- Backbone of a screwdriving head: it ties the head's parts to the blocks on a horizontal rail.
- Datum: u = 0 at the bit along the rail, z = 0 on the rail's axis, v = 0 on the blocks' faces.
- Behind it: two rail blocks at u = -88 and 2, each with M6 threads on a 35 mm square; a mast, 40 wide, at u = -65 from z = 115 up; a cylinder lug, 12 x 50, at u = 41, z = 68.
- The screwing unit hangs on an upright cheek, 8 thick, whose inner face is at u = -130.
- Load: 483 N upward at the bit, 108 in front of the blocks.
- Half of the heads are mirror images.
- The head shifts 50 mm between the two screws of each crossing, so weight counts.
- 12 a year.

One flat plate can serve both hands if every hole on its face goes right through: turned round, it is its own mirror image. So all its neighbours are bolted from the front, and the cheek is screwed to the plate's edge.

That edge sets the thickness. Three M5 threads, 14 mm deep, sit in the middle of 12 mm and keep 3.5 mm of metal on each side. They are spread over 150 mm of height. The push at 130 mm from the cheek makes 63 N m, which pulls the top screw with about 280 N; the 49 N m from the forward offset loads the outer two with some 330 N across.

The plate is 185 x 215 mm, just enough to reach blocks, lug and mast, and the unused upper corner is cut off at 65 mm. Aluminium 6061 keeps the shifted weight down. It is milled from sheet in one clamping, edge-drilled and black anodised.

The part in CadQuery (millimetres):

```python
"""Carriage plate. y = 0 is the middle of its thickness, 6 in front of the blocks' faces, so v = y - 6.
The heights among the constants count from the floor; the rail's axis, z = 0 of the part, is at BEAM_Z."""

import cadquery as cq

BLOCK_25 = (40, 5.5, 48, 48, 10, 84, 58, 35, 35, 6, 8)
BEAM_Z = 995
STRIP_Z = 1063
PLATE_U, PLATE_Z, PLATE_T = (-130, 55), (945, 1160), 12
HEAD_BLOCK_US = (-88, 2)
SHIFT_U = 35
LUG = (12, 35, 50)
LUG_HOLES = (-18, 18)
CHEEK_SCREW_ZS = (965, 1040, 1115)
MAST_U = -65
MAST_SCREW_ZS = (1124, 1148)
COARSE = {3: 0.5, 4: 0.7, 5: 0.8, 6: 1, 8: 1.25, 10: 1.5, 12: 1.75, 16: 2}
CLEAR = {4: 4.5, 5: 5.5, 6: 6.6, 8: 9, 10: 11, 12: 13.5, 16: 18}


def tapped(m, point, depth):
    """A blind tapped hole along +x. It ends in the drill's point, under a thread after three pitches of core."""
    pitch = COARSE[m]
    r = core(m, pitch) / 2
    end = depth + 3 * pitch
    half = [(0, 0), (0, m / 2), (depth, m / 2), (depth, r), (end, r), (end + 0.6 * r, 0)]
    return cq.Workplane("XY", origin=point).polyline(half).close().revolve(360, (0, 0), (1, 0))


def core(m, pitch):
    return round(m - pitch + 0.01, 1)


def row(pitch, count):
    return [pitch * (k - (count - 1) / 2) for k in range(count)]


def square(a, b=None):
    return [(p, q) for p in row(a, 2) for q in row(b or a, 2)]


def block_holes(size):
    return square(size[7], size[8])


(u0, u1), (z0, z1) = PLATE_U, [z - BEAM_Z for z in PLATE_Z]
carriage = (
    cq.Workplane("XZ")
    .polyline([(u0, z0), (u1, z0), (u1, z1 - 65), (u1 - 65, z1), (u0, z1)])
    .close()
    .extrude(PLATE_T / 2, both=True)
    .edges("|Y")
    .edges("not <X")
    .fillet(5)
    .faces("<Y")
    .workplane(origin=(0, 0, 0))
    .pushPoints([(u + a, b) for u in HEAD_BLOCK_US for a, b in block_holes(BLOCK_25)])
    .hole(CLEAR[6])
    .pushPoints([(MAST_U, z - BEAM_Z) for z in MAST_SCREW_ZS])
    .hole(CLEAR[6])
    .pushPoints([(SHIFT_U + LUG[0] / 2, STRIP_Z + z - BEAM_Z) for z in LUG_HOLES])
    .hole(CLEAR[5])
)
for z in CHEEK_SCREW_ZS:
    carriage = carriage.cut(tapped(5, (u0, 0, z - BEAM_Z), 14))

result = carriage
```
